Needed: 400 a year, two per machine, of the hidden piece that a thumb screw pulls against to lock a slider on an aluminium rail.

It lives in the rail's slot. The opening is 4.2 mm wide between lips 2.5 mm thick; beneath them the slot is 7.4 mm wide and 4.5 mm high, with a narrower groove below for screw ends. The slider's foot on top of the rail is 4 mm thick. An M4 x 12 thumb screw comes down through it. A 4 mm pin, 20 mm to one side of the screw, reaches 6 mm below the foot.

Thumb force gives up to about 400 N of pull. When loosened, the piece must travel with the slider and stay in line, ready to be clamped again. It goes in from the rail's open end.

A flat steel bar fits this slot. I make it 7 x 4 mm, which leaves 0.4 mm sideways and 0.5 mm in height, so it slides freely when loose but cannot turn with the screw.

The M4 thread goes right through. Foot, lip and bar add up to 10.5 mm, so the 12 mm screw engages all 4 mm, and its end runs into the groove below. A 4.1 mm hole 20 mm away takes the slider's pin, which enters by 3.5 mm and makes the bar follow.

The bar is 47 mm long and bears on about 1.4 mm of each lip. Spread over that length, 400 N gives only about 3 MPa on the aluminium.

It is laser cut from 4 mm S235, drilled and tapped in a jig, tumbled to take the burrs off the sliding edges, and zinc plated.

The part in OpenSCAD (millimetres):

```openscad
// Slot bar. The screw's axis is at x = 35 and the pin's at x = 15; the top, which meets the lips, is at z = 0.
//
// The slider's other pin, at x = 115, stands clear of the bar.

$fn = 96;

BAR_W = 7;
BAR_T = 4;
SLIDER_PINS = [15, 115];
SLIDER_KNOB = 35;

x_start = SLIDER_PINS[0] - 7;
x_end = 2 * SLIDER_KNOB - SLIDER_PINS[0];

eps = 0.01;

module hole(x, d) {
    translate([x, 0, -BAR_T - eps])
        cylinder(d = d, h = BAR_T + 2 * eps);
}

module bar() {
    difference() {
        translate([x_start, -BAR_W / 2, -BAR_T])
            cube([x_end - x_start, BAR_W, BAR_T]);
        hole(SLIDER_KNOB, 4);
        hole(SLIDER_PINS[0], 4.1);
    }
}

bar();
```
